Each arm of our quadcopter ends in a bare laminate point beyond the motor. It hits walls, and the aircraft also has to land on something. One piece should do both jobs.

Datum: the motor's axis at the arm's underside, x outward. The arm is 5 mm thick. Its outline runs through (−9, ±12), (−1, ±10.4), (6.5, ±12.4) and (24, 0), the last two with 3 and 2 mm radii. It has a triangular opening with corners (9.8, ±5.4) and (19.4, 0), 1.3 mm radius, chamfered 1 mm at the top.

Motor screws with 5.7 mm heads sit against the underside at (±5.7, ±5.7), and must seat on the arm itself. Nothing may rise above the arm, where the motor sits.

The body's lowest point hangs 5.7 mm below the datum and must stay off gravel. At rest each corner carries 2 N; landings and knocks are far harder. It should come off by hand. 6,000 a year.

It has to take knocks and snap on, so I mould it in TPU; 6,000 a year justify the tool.

A wall, 1.4 mm thick at its foot and drafted to 1.2 mm at its rim, wraps the arm's point from x = 4 outward, flush with the arm's top, over a 2 mm floor. A peg fills the triangular opening, 0.15 mm tight a side. Its barb stands out 0.4 mm and catches in the chamfer, so no screw is needed and a pull frees it.

Below the floor a skid tapers to a small foot 13 mm under the arm. That leaves about 7 mm beneath the body's lowest point.

The two outer motor screws lie under the guard. Wells 6 mm wide run right through the skid to the arm, so the heads clamp laminate and not soft plastic, and a key reaches them with the guard on. The floor stops at x = 0, clear of the inner two.

A bore in the peg and a slot in the skid core the thick sections against sink marks, and the bore lets the barb give.

CAD program (CadQuery, mm):

```python
"""Tip guard. About the motor's axis, with the arm's underside at z = 0. Its barbed peg snaps into the arm's window."""

import math

import cadquery as cq

ARM_T = 5
ARM_Z = 13
DRAFT = 1
SOFT_GRIP = 0.3
MOTOR_CIRCLE = 16  # the "16 x 16" face of a 2207 motor: four M3, opposite ones 16 apart
PAD_TIP = 24
PAD_SHOULDER, PAD_WAIST, PAD_HORN = (-9, 12), (-1, 10.4), (6.5, 12.4)
PAD_WINDOW = [(9.8, -5.4, 1.3), (19.4, 0, 1.3), (9.8, 5.4, 1.3)]
WINDOW_CHAMFER = 1  # takes the barb of the tip guard's peg
GUARD_WALL, GUARD_FLOOR, GUARD_BACK = 1.5, 2, 0
GUARD_WRAP = 4
SKID_ROOT = [(0.6, 8.6, 1), (7, 9.6, 1), (23.4, 0.8, 0.5)]
SKID_FOOT = [(3, 1.6, 0.8), (5.4, 1.8, 0.8), (7.4, 0.8, 0.5)]
SKID_WELL_D = 6  # right through, so all four M3 x 8 motor screws seat on the arm itself
SKID_CORE_U, SKID_CORE = 6, (6, 2, 8)
PEG_BARB, PEG_BARB_Z = 0.4, 4.3
PEG_CORE_U, PEG_CORE_D, PEG_CORE_DEPTH = 12.9, 3.6, 9.9


def rounded(corners, z=0, grow=0):
    """A closed outline through (x, y, corner radius)."""
    outline = cq.Wire.makePolygon([cq.Vector(x, y, 0) for x, y, _ in corners], close=True)
    for x, y, radius in corners:
        if radius:
            corner = min(outline.Vertices(), key=lambda v: (v.Center() - cq.Vector(x, y, 0)).Length)
            outline = outline.fillet2D(radius, [corner])
    if grow:
        outline = outline.offset2D(grow)[0]
    return outline.moved(cq.Location(cq.Vector(0, 0, z)))


def lengthwise(half):
    """The corners of an outline that is symmetric about the x axis; half runs toward +x."""
    return [*[(x, -y, r) for x, y, r in half if y], *reversed(half)]


def drafted(outline, height, taper):
    """A prism with sharp corners that narrows by the taper angle away from its outline."""
    inset = abs(height) * math.tan(math.radians(taper))
    end = outline.offset2D(-inset, "intersection")[0].moved(cq.Location(cq.Vector(0, 0, height)))
    return cq.Solid.makeLoft([outline, end], True)


def motor_holes(x=0):
    return [(x + u * MOTOR_CIRCLE / 8 ** 0.5, v * MOTOR_CIRCLE / 8 ** 0.5) for u in (1, -1) for v in (1, -1)]


def guard_seat(grow):
    """The arm's pointed tip, seen from above."""
    return rounded(lengthwise([(*PAD_SHOULDER, 0), (*PAD_WAIST, 8), (*PAD_HORN, 3), (PAD_TIP, 0, 2)]), grow=grow)


heel = [(-20, 20, 0), (GUARD_WRAP, 20, 0), (GUARD_WRAP, PAD_WAIST[1] + 0.6, 0), (GUARD_BACK, SKID_ROOT[0][1] + 0.3, 0)]
guard = (
    cq.Workplane(obj=drafted(guard_seat(GUARD_WALL), ARM_T, DRAFT))
    .cut(drafted(guard_seat(0.1), ARM_T, -DRAFT))
    .cut(drafted(rounded(lengthwise([(-20, 20, 0), (GUARD_WRAP, 20, 0)])), ARM_T, -DRAFT))
    .union(drafted(guard_seat(GUARD_WALL), -GUARD_FLOOR, 5))
    .cut(drafted(rounded(lengthwise(heel)), -GUARD_FLOOR, -DRAFT))
)

skid = cq.Solid.makeLoft(
    [rounded(lengthwise(SKID_ROOT), -GUARD_FLOOR), rounded(lengthwise(SKID_FOOT), -ARM_Z)], True
)
guard = guard.union(skid)

peg = [(0, SOFT_GRIP / 2), (ARM_T - WINDOW_CHAMFER, SOFT_GRIP / 2), (PEG_BARB_Z, PEG_BARB), (ARM_T, -0.05)]
guard = guard.union(cq.Solid.makeLoft([rounded(PAD_WINDOW, z, grow) for z, grow in peg], True))

peg_core = cq.Solid.makeCone(
    PEG_CORE_D / 2 - 0.15, PEG_CORE_D / 2, PEG_CORE_DEPTH, pnt=cq.Vector(PEG_CORE_U, 0, ARM_T - PEG_CORE_DEPTH)
)
skid_core = cq.Workplane("XY").center(SKID_CORE_U, 0).slot2D(*SKID_CORE[:2]).extrude(-SKID_CORE[2], taper=2)
guard = guard.cut(peg_core).cut(skid_core)

for x, y in motor_holes()[:2]:
    guard = guard.cut(
        cq.Solid.makeCone(SKID_WELL_D / 2 + 0.15, SKID_WELL_D / 2, ARM_Z, pnt=cq.Vector(x, y, -ARM_Z))
    )

result = guard
```
